Four parallel tubes form the backbone of a walking robot and carry a leg unit at each end. Design one tube; 40 are used a year.

Datum: the middle of its length.

- Inner bulkheads: inner faces at ±190 mm. Each is screwed to a sleeve, bore 28.2 mm, which is glued on the tube and held by a 4 mm cross pin at ±172 mm. These pins set the distance between the bulkheads.
- End bulkheads: split clamps, bore 28 mm, from ±455 to ±463 mm.
- Bought end plugs fit a 25 mm bore and add 1.5 mm at each end.
- The leg's drives sweep the space beyond ±484 mm.
- Loads: 51 N m of bending at the inner bulkheads and 500 N along the tube.
- The shop can't work carbon fibre. Low mass matters.

Clamps and plugs ask for a 28 mm tube with a 25 mm bore, which is stock aluminium with a 1.5 mm wall. In 6061-T6 the bending gives 51,000/785 = 65 MPa and the pull 4 MPa. Even three times that, at the edge of a pin hole, stays below the alloy's yield. It weighs about 0.3 kg.

It is sawn to 932 mm, so each end stands 3 mm beyond its clamp. With a plug fitted it ends at 467.5 mm, clear of the drives.

The only other cutting is two 4 mm holes through both walls, 344 mm apart. They are reamed in a jig to fit the pins, with no play. All four tubes of a robot then give the same distance between bulkheads, and the saw cut needs little accuracy.

The model, in FreeCAD:

```python
"""Rail. z runs along it from one end; the middle of its length lies at z = 466."""

import FreeCAD as App
import Part
from FreeCAD import Vector

CORNER_HIP_X = 265
ROLL_REACH = 66  # from the hip's centre back to the roll drive's output
MOUNT_Z, PLATE = 1, 8  # from that output to the inner bulkhead's outer face, and the bulkhead's thickness
CROSS_PIN_D = 4
RAIL_D = 28
RAIL_WALL = 1.5
RAIL_END = 466
RAIL_PIN_Z = 18
BULKHEAD_X = CORNER_HIP_X - ROLL_REACH - MOUNT_Z  # outer face
BAY_X = BULKHEAD_X - PLATE


def plain_tube(outside, wall, length):
    tube = Part.makeCylinder(outside / 2, length)
    return tube.cut(Part.makeCylinder(outside / 2 - wall, length))


RAIL_PINS = [RAIL_END + side * (BAY_X - RAIL_PIN_Z) for side in (-1, 1)]  # drilled in one jig, they set the bay's length
outside = RAIL_D
wall = RAIL_WALL
length = 2 * RAIL_END
pins = RAIL_PINS
hole = CROSS_PIN_D

tube = plain_tube(outside, wall, length)
for z in pins:
    tube = tube.cut(Part.makeCylinder(hole / 2, 2 * outside, Vector(-outside, 0, z), Vector(1, 0, 0)))

result = tube
Part.show(result)
```
